Lower body of a toy robot car; carries everything else. Datum: floor, body centre; face −y, left +x. 20,000 a year.
- Shell above: 86 square, R11, meeting at z 28; front edge dips in a shallow wave.
- Two gearmotors 12 × 10 × 26: axis y 18.5, z 17; faceplates x ±42.3; clamp screws (±24, 10/27).
- Caster: cup 16, 22.2 over lugs, y −28.5, top z 13, screws x ±8.5.
- Circuit board: underside z 17; screws (±23.5, −35.5), (±9.5, 26.8). Cell holder above: screws (±15, −2), legs (±26.3, −9.8/5.8).
- Upper frames' feet, 5.3 across, end at z 27, (±33.5, ±33.5); 2.6 × 10 screws from below.
- Access right: USB-B, 12 wide, y −19.7. Left: micro-USB y −21.7; 3 mm lamps y −12.7, −7.7. Rear: jack pairs, 25.2 wide, x ±15.8; infrared receiver x 0.
- Access below: line sensors 5.8 × 10.2 (±15.5, −30); switch 8.6 × 4.3 (0, −2); buzzer (24.2, −21).
- Upward loads: 30 N per wheel shaft, 39 N at the caster.

So many seats and openings at this volume call for one ABS injection moulding. Walls and floor are 2 thick, with 1° draft; slides form the side openings.

The motors lie in troughs sunk 1 mm into the floor, and their noses stand in windows in the side walls. The wall above each window catches the nose when a wheel is pushed up. Cheeks 1.5 thick run right across the floor beside both motors, ending 0.2 under the board. Ribs tie the clamp posts to the wall and to the nearest screw wells, so that the 30 N spreads.

The case screws sit in wells 14 deep, because a 10 mm screw must reach feet that end 16 above the underside. Each well has a 1 mm socket on top that centres its foot.

The caster's seat is recessed from below, with the floor raised 1.5 over it. The rear and USB-B openings run up to the rim, and channels lead down to the charging socket and lamps, so the soldered board can be lowered in. A lip 1.5 high locates the shell.

The part in CadQuery (millimetres):

```python
"""Base."""

import math
import cadquery as cq

BODY, CORNER = 86, 11  # square and corner radius at the seam
UNDERSIDE = 11
SEAM = 28
BOTTOM_BLEND = 5
DRAFT, FINE_DRAFT, SHUT_OFF = 1, 0.5, 3  # walls; bosses and ribs; edges along which the two halves of a mould shut
WALL = 2
RIB = 1.2
SKIRT, LIP_PLAY, LIP_HIGH = 0.95, 0.1, 1.5  # lip joint
WAVE_START, WAVE_DIP, WAVE_MIDDLE, WAVE_BLEND = 22.7, (17.4, 3.1), 1.5, 7
HALF = BODY / 2
FLOOR = UNDERSIDE + WALL
LEAN, FINE_LEAN, SHUT_OFF_LEAN = (math.tan(math.radians(angle)) for angle in (DRAFT, FINE_DRAFT, SHUT_OFF))
LEAD_IN = 0.3
LAMP_D = 3
WHEEL_D = 34
AXLE_Y = 18.5
AXLE_Z = WHEEL_D / 2
MOTOR_WIDE = 12
MOTOR_HIGH = 10
MOTOR_FACE_X = 42.3
MOTOR_PLAY = 0.15
MOTOR_BED, MOTOR_TOP = AXLE_Z - MOTOR_HIGH / 2, AXLE_Z + MOTOR_HIGH / 2
TROUGH_X, CRADLE_X, CRADLE_TOP, CHEEK_THICK, SILL_X, SILL_TOP = (4, 38.5), 41.2, AXLE_Z - 0.2, 1.5, 38, AXLE_Z - 1
GEAR_GUARD_X = MOTOR_FACE_X - 0.3  # the floor runs on under the open gears as far as the faceplate
SADDLE_SCREW_X = 24
SADDLE_SCREW_Y = 8.5
TIE_TOP, FRONT_TIE_Y, REAR_TIE_LONG, REAR_TIE_ANGLE = 20, AXLE_Y - 9.6, 10, 18  # ribs that carry the wheels' load on from the saddles' posts
SADDLE_DRAW = 0.15  # the saddle's posts end this far under it, so that its screws draw it tight on the motor
CASTER_Y = -28.5
CUP_D = 16
LUG_X = 8.5
LUG_D = 5.2
CASTER_TOP = FLOOR
CASTER_SEAT_THICK = 1.5
SMALL_SCREW, SCREW, CASE_SCREW = (1.7, 6, 1.4, 2, 3.8), (2.2, 8, 1.8, 2.4, 4.5), (2.6, 10, 2.15, 2.9, 5.4)
TOWER_XY, TOWER_TOP, TOWER_D, WELL_D, TOWER_SOCKET = 33.5, SEAM, 8.8, 6, 1
TOWER_SEAT = TOWER_TOP - TOWER_SOCKET
WELL_TOP = TOWER_SEAT - WALL
PCB = 1.6
BOARD_Z = 17
BOARD_TOP = BOARD_Z + PCB
BOARD_SCREWS = [(s * x, y) for x, y in ((23.5, -35.5), (9.5, 26.8)) for s in (-1, 1)]
USB_Y = -19.7
USB_SIZE = (16.5, 12, 10.9)
USB_WINDOW = USB_SIZE[1] + 0.4
MICRO_Y = -21.7
MICRO_FACE_X = 41.7
MICRO_WINDOW = (10, 4.6)
MICRO_WINDOW_Z = 19.2
CHARGE_LAMP_Y = (-12.7, -7.7)
CHARGE_LAMP_HIGH = 1.9
LAMP_CHANNEL = (4.4, LAMP_D + 0.5)  # each charge lamp slides down a channel that cuts right through the base's lip (along the lamp, across it)
JACK_WINDOW, JACK_WINDOW_CORNER = 26.7, 0.4  # for a pair of jacks: its width at the seam and the radius of its corners
JACK_PAIR_X, JACK_RIB_Y = 15.8, 35.4  # a pair of jacks stands on each side of the infrared receiver; a rib runs between their pins and pegs
RECEIVER_LENS_D = 4
RECEIVER_LENS_HIGH = 7
LINE_X = 15.5
LINE_Y = -30
LINE_SIZE = (10.2, 5.8, 7)
SWITCH_Y = -2
SWITCH_SIZE = (8.6, 4.3, 3.7)
LINE_AT = [(s * LINE_X, LINE_Y) for s in (-1, 1)]
BUZZER_AT, GRILLE, GRILLE_PITCH = (24.2, -21), (8, 1.4), 2.8  # it hangs under the board, over three slots in the floor
HOLDER_Y = -2
HOLDER_SCREW_X = 15
HOLDER_LEG_X = 26.3
HOLDER_LEG_Y = 7.8
SIDES = (-1, 1)  # the robot's right, its left
TOWERS = [(i * TOWER_XY, j * TOWER_XY) for i in SIDES for j in SIDES]
SADDLE_SCREWS = [(i * SADDLE_SCREW_X, AXLE_Y + j * SADDLE_SCREW_Y) for i in SIDES for j in SIDES]
HOLDER_SCREWS = [(s * HOLDER_SCREW_X, HOLDER_Y) for s in SIDES]
HOLDER_LEGS = [(i * HOLDER_LEG_X, HOLDER_Y + j * HOLDER_LEG_Y) for i in SIDES for j in SIDES]
CASTER_SCREWS = [(s * LUG_X, CASTER_Y) for s in SIDES]


def level(z, way=1, at=(0, 0)):
    """A level workplane that looks up (1) or down (-1)."""
    return cq.Workplane(cq.Plane((*at, z), (1, 0, 0), (0, 0, way)))


def copies(places, solid):
    """The same solid at several places."""
    return cq.Workplane().pushPoints(places).eachpoint(lambda place: solid.moved(place))


def posts(places, d, root, tip):
    """Drafted round posts, d across at the tip."""
    high = tip - root
    return copies(places, cq.Solid.makeCone(d / 2 + high * FINE_LEAN, d / 2, high, cq.Vector(0, 0, root)))


def bores(places, d, mouth, end):
    """Upright holes with a lead-in, d across at the mouth; those deeper than 3 are drafted."""
    deep = mouth - end
    start, down = cq.Vector(0, 0, mouth), cq.Vector(0, 0, -1)
    if deep > 3:
        hole = cq.Solid.makeCone(d / 2, d / 2 - deep * FINE_LEAN, deep, start, down)
    else:
        hole = cq.Solid.makeCylinder(d / 2, deep, start, down)
    lead_in = cq.Solid.makeCone(d / 2 + LEAD_IN, d / 2 - 0.1, LEAD_IN + 0.1, start, down)
    return copies(places, hole.fuse(lead_in))


def block(x, y, wide, deep, root, tip, draft=FINE_DRAFT):
    """A drafted rib or notch, wide by deep at its tip."""
    high = abs(tip - root)
    more = 2 * high * math.tan(math.radians(draft))
    return level(root, 1 if tip > root else -1, (x, y)).rect(wide + more, deep + more).extrude(high, taper=draft)


def hull(start, end, inset=0, blend=0):
    """The body's rounded square, drafted from the seam toward end, where its edge is blended."""
    way = 1 if end > start else -1
    grow = (SEAM - start) * way * LEAN - inset
    outline = cq.Sketch().rect(BODY + 2 * grow, BODY + 2 * grow).vertices().fillet(CORNER + grow)
    body = level(start, way).placeSketch(outline).extrude(abs(end - start), taper=DRAFT)
    if blend:
        body = body.faces(">Z" if way > 0 else "<Z").edges().fillet(blend)
    return body


def under_seam(lift=0, reach=BODY):
    """All that lies under the seam, which is level but for the wave in front."""
    z, (dip_x, dip) = SEAM + lift, WAVE_DIP
    wave = (
        cq.Workplane("XZ")
        .workplane(offset=HALF - CORNER / 2)
        .moveTo(-dip_x, z - dip)
        .lineTo(-WAVE_START, z)
        .lineTo(-HALF, z)
        .lineTo(-HALF, z + 5)
        .lineTo(HALF, z + 5)
        .lineTo(HALF, z)
        .lineTo(WAVE_START, z)
        .lineTo(dip_x, z - dip)
        .threePointArc((0, z - WAVE_MIDDLE), (-dip_x, z - dip))
        .close()
        .extrude(reach)
        .edges("|Y")
        .filter(lambda e: abs(e.Center().x) < HALF - 1)
        .fillet(WAVE_BLEND)
    )
    return level(z - reach).box(2 * reach, 2 * reach, reach, centered=(True, True, False)).cut(wave)


def port_notches():
    """Openings for the USB-B socket and the RJ11 jacks, cut from the seam down into the base.
    Their edges lean as shut-offs, but for the USB-B opening, which a slide forms."""
    root, end = SEAM + 4, BOARD_TOP - 0.2
    notches = block(-HALF, USB_Y, 12, USB_WINDOW, root, end)
    for s in SIDES:
        jacks = block(s * JACK_PAIR_X, HALF, JACK_WINDOW - 2 * (SEAM - end) * SHUT_OFF_LEAN, 12, root, end, SHUT_OFF)
        notches = notches.union(jacks.faces("<Z").edges("|Y").fillet(JACK_WINDOW_CORNER))
    return notches


def base_hollow():
    """What lies within the base's walls and floor."""
    return hull(SEAM + 4, FLOOR, WALL, BOTTOM_BLEND - WALL)


def base_room():
    """The inside of the base, with the motors' troughs, the infrared receiver's window and the channels that the charging socket and its lamps slide down."""
    troughs = (
        level(MOTOR_BED)
        .pushPoints([(s * sum(TROUGH_X) / 2, AXLE_Y) for s in SIDES])
        .box(TROUGH_X[1] - TROUGH_X[0], MOTOR_WIDE + 2 * MOTOR_PLAY, 3, centered=(True, True, False))
    )
    room = base_hollow().union(troughs).union(port_notches())
    room = room.union(block(MICRO_FACE_X - 2, MICRO_Y, 4.3, MICRO_WINDOW[0] + 1.2, SEAM + 4, BOARD_Z - 0.5))
    for y in CHARGE_LAMP_Y:
        room = room.union(block(MICRO_FACE_X - 2, y, *LAMP_CHANNEL, SEAM + 4, BOARD_TOP - 0.2))
    return room.union(block(0, HALF, JACK_PAIR_X, 12, SEAM + 4, BOARD_TOP + RECEIVER_LENS_HIGH - RECEIVER_LENS_D / 2 - 0.4, SHUT_OFF))


def corner_ribs(root, tip):
    """Ribs that tie the well of each case screw to its two walls."""
    near, far = TOWER_XY + WELL_D / 2 + 1, HALF
    middle, long = (near + far) / 2, far - near
    ribs = cq.Workplane()
    for i in SIDES:
        for j in SIDES:
            ribs = ribs.add(block(i * middle, j * TOWER_XY, long, RIB, root, tip))
            ribs = ribs.add(block(i * TOWER_XY, j * middle, RIB, long, root, tip))
    return ribs.combine()


def caster(z, high, more=0):
    """The caster cup with its two lugs, as an upright block."""
    lug_d = LUG_D + 2 * more
    lugs = level(z, at=(0, CASTER_Y)).slot2D(2 * LUG_X + lug_d, lug_d).extrude(high)
    return level(z, at=(0, CASTER_Y)).circle(CUP_D / 2 + more).extrude(high).union(lugs)


lip = hull(SEAM - 5, SEAM + 3, SKIRT + LIP_PLAY).intersect(under_seam(LIP_HIGH))

ribs = corner_ribs(UNDERSIDE, TOWER_SEAT)
# Ties from each saddle's front post to the wall, and from its rear post to the well of the case screw
start = SADDLE_SCREW_X + RIB
for s in SIDES:
    ribs = ribs.union(block(s * (start + HALF) / 2, FRONT_TIE_Y, HALF - start, RIB, UNDERSIDE, TIE_TOP))
    ribs = ribs.union(
        block(RIB + REAR_TIE_LONG / 2, 0, REAR_TIE_LONG, RIB, UNDERSIDE, TIE_TOP)
        .rotate((0, 0, 0), (0, 0, 1), 90 - s * (90 - REAR_TIE_ANGLE))
        .translate((s * SADDLE_SCREW_X, AXLE_Y + SADDLE_SCREW_Y, 0))
    )
ribs = ribs.intersect(hull(SEAM, UNDERSIDE + 1, 1, BOTTOM_BLEND - 1))

base = hull(SEAM + 1, UNDERSIDE, 0, BOTTOM_BLEND).intersect(under_seam()).union(lip).cut(base_room())

# Charging socket and its two lamps
base = base.cut(
    cq.Workplane("YZ")
    .workplane(offset=HALF - 2 * WALL)
    .pushPoints([(MICRO_Y, MICRO_WINDOW_Z)])
    .rect(*MICRO_WINDOW)
    .pushPoints([(y, BOARD_TOP + CHARGE_LAMP_HIGH) for y in CHARGE_LAMP_Y])
    .circle(LAMP_D / 2)
    .extrude(3 * WALL)
)

# Windows that carry the gearboxes' noses, and the floor under their gears
base = base.union(
    level(UNDERSIDE)
    .pushPoints([(s * (GEAR_GUARD_X + HALF - CORNER) / 2, AXLE_Y) for s in SIDES])
    .rect(GEAR_GUARD_X - HALF + CORNER, MOTOR_WIDE + 2 * MOTOR_PLAY)
    .extrude(MOTOR_BED - UNDERSIDE)
)
base = base.cut(
    level(MOTOR_BED)
    .pushPoints([(s * (TROUGH_X[1] + 3), AXLE_Y) for s in SIDES])
    .box(6, MOTOR_WIDE + 2 * MOTOR_PLAY, MOTOR_HIGH + MOTOR_PLAY, centered=(True, True, False))
)

# Motor cradles, whose cheeks run across the floor as ribs, and the saddles' posts
cheek = MOTOR_WIDE / 2 + MOTOR_PLAY + 0.1 + CHEEK_THICK / 2
for s in SIDES:
    base = base.union(block(0, AXLE_Y + s * cheek, 2 * CRADLE_X, CHEEK_THICK, FLOOR, CRADLE_TOP))
base = base.union(posts(SADDLE_SCREWS, 2 * SCREW[0], FLOOR, MOTOR_TOP - SADDLE_DRAW))
base = base.cut(bores(SADDLE_SCREWS, SCREW[2], MOTOR_TOP - SADDLE_DRAW, FLOOR))

# Posts under the main board and the cell holder
for places, screw in ((BOARD_SCREWS, SMALL_SCREW), (HOLDER_SCREWS, SCREW)):
    base = base.union(posts(places, screw[4], FLOOR, BOARD_Z))
    base = base.cut(bores(places, screw[2], BOARD_Z, UNDERSIDE))
base = base.union(posts(HOLDER_LEGS, WALL, FLOOR, BOARD_Z))

# Ribs along the floor, which bridge the sockets' openings
rib_end = AXLE_Y - cheek
for s in SIDES:
    base = base.union(block(s * SILL_X, (rib_end - TOWER_XY) / 2, RIB, rib_end + TOWER_XY, FLOOR - 0.5, SILL_TOP))
base = base.union(block(0, JACK_RIB_Y, 2 * (TOWER_XY - WALL), RIB, FLOOR, BOARD_Z))  # it also carries the board under the jacks

# Wells of the case screws, with sockets for the side frames' feet
base = base.union(posts(TOWERS, TOWER_D, FLOOR - 0.5, TOWER_TOP)).union(ribs)
base = base.cut(posts(TOWERS, WELL_D, UNDERSIDE, WELL_TOP))
base = base.cut(bores(TOWERS, CASE_SCREW[4] + 0.4, TOWER_TOP, TOWER_SEAT))
base = base.cut(level(TOWER_SEAT - WALL).pushPoints(TOWERS).circle(CASE_SCREW[3] / 2).extrude(WALL))

# Raised seat of the caster
base = base.union(caster(FLOOR, CASTER_SEAT_THICK, 0.1 + CASTER_SEAT_THICK))
base = base.cut(caster(UNDERSIDE, CASTER_TOP - UNDERSIDE, 0.1))

# Openings in the floor: caster screws, line sensors, power switch and buzzer
through = WALL + CASTER_SEAT_THICK
base = base.cut(level(UNDERSIDE).pushPoints(CASTER_SCREWS).circle(SCREW[3] / 2).extrude(through))
base = base.cut(
    level(UNDERSIDE)
    .pushPoints(LINE_AT)
    .rect(LINE_SIZE[1] + 0.5, LINE_SIZE[0] + 0.5)
    .extrude(through)
    .edges("|Z")
    .fillet(0.4)
)
base = base.cut(
    level(UNDERSIDE, at=(0, SWITCH_Y))
    .rect(SWITCH_SIZE[0] + 1, SWITCH_SIZE[1] + 1)
    .extrude(through)
    .edges("|Z")
    .fillet(1)
)
base = base.cut(level(UNDERSIDE, at=BUZZER_AT).rarray(1, GRILLE_PITCH, 1, 3).slot2D(*GRILLE).extrude(through))

result = base
```
